- Purpose: upper tie of a quadcopter's four arms, and seat of its flight computer. Datum: the aircraft's centre; arms on the diagonals.
- The arms are 18 mm wide with flat tops. M3 studs stand up through each at 62, 105 and 140 mm.
- Each arm brings 20 N of thrust, 360 mm out. A thin floor plate ties the arms from below, and the two must keep them from shaking.
- M3 pillars on a 45 mm square end at the deck's underside.
- The computer's four rubber dampers button into 5 mm holes in 3 mm plate, 42 mm out on the diagonals.
- A power board lies below. Its plugs are drawn upward at (±48, ±6), (±47, ±16), (±41, ±5), (±12, 47), (±6, 39) and (-16, -46), and must stay reachable with the deck on.
- Soft leads and silicone touch its edges.
- Quantity: 150 a year.

The plugs rule out a full plate, and all the fixings lie on or near the diagonals, so the deck becomes an X. Each leg tapers from 36 mm at the centre, where the arms' bending meets, to 14 mm at its end, 147 mm out. That leaves 7 mm beyond the last stud.

Strength isn't the issue. 20 N at 304 mm from the arm's inner end is 6.1 N m. Shared as push and pull between deck and floor, about 20 mm apart, it makes some 300 N. Even the narrowest section, 35 mm² beside the last stud's hole, would take all of that at 9 MPa. Stiffness counts, and the dampers ask for 3 mm plate anyway.

I choose 6061: stiff for its price, and cut by laser with all its holes in one go. Stud and pillar holes are 3.4 mm, so that all sixteen fixings line up. The inner corners have 8 mm radii and the ends 4 mm. Tumbling takes the sharpness off the edges before anodising, for the sake of leads and dampers.

The model, in CadQuery:

```python
"""Deck."""

import cadquery as cq

SIDES = (-1, 1)
M3_CLEAR = 3.4
ARM_STUDS = (62, 105, 140)
STACK_SQUARE = 45  # side of the square on which the M3 pillars stand
STACK = [(x * STACK_SQUARE / 2, y * STACK_SQUARE / 2) for x in SIDES for y in SIDES]
DECK_T, DECK_ROOT, DECK_LEG, DECK_R, DECK_BLEND = 3, 36, 14, 147, 8
DAMPER_R = 42
DAMPER_HOLE = 5

# With the base plate it carries the arms' bending
arm = (
    cq.Workplane("XY")
    .polyline([(0, -DECK_ROOT / 2), (DECK_R, -DECK_LEG / 2), (DECK_R, DECK_LEG / 2), (0, DECK_ROOT / 2)])
    .close()
    .extrude(DECK_T)
    .edges("|Z and >X")
    .fillet(4)
)
beam = arm.union(arm.rotate((0, 0, 0), (0, 0, 1), 180))
deck = (
    beam.rotate((0, 0, 0), (0, 0, 1), 45)
    .union(beam.rotate((0, 0, 0), (0, 0, 1), 135))
    .edges("|Z")
    .edges(cq.selectors.BoxSelector((-DECK_ROOT, -DECK_ROOT, -1), (DECK_ROOT, DECK_ROOT, DECK_T + 1)))
    .fillet(DECK_BLEND)
)
for r, d in [(r, M3_CLEAR) for r in ARM_STUDS] + [(DAMPER_R, DAMPER_HOLE)]:
    deck = deck.faces(">Z").workplane(origin=(0, 0, 0)).polarArray(r, 45, 360, 4).hole(d)
deck = deck.faces(">Z").workplane(origin=(0, 0, 0)).pushPoints(STACK).hole(M3_CLEAR)

result = deck
```
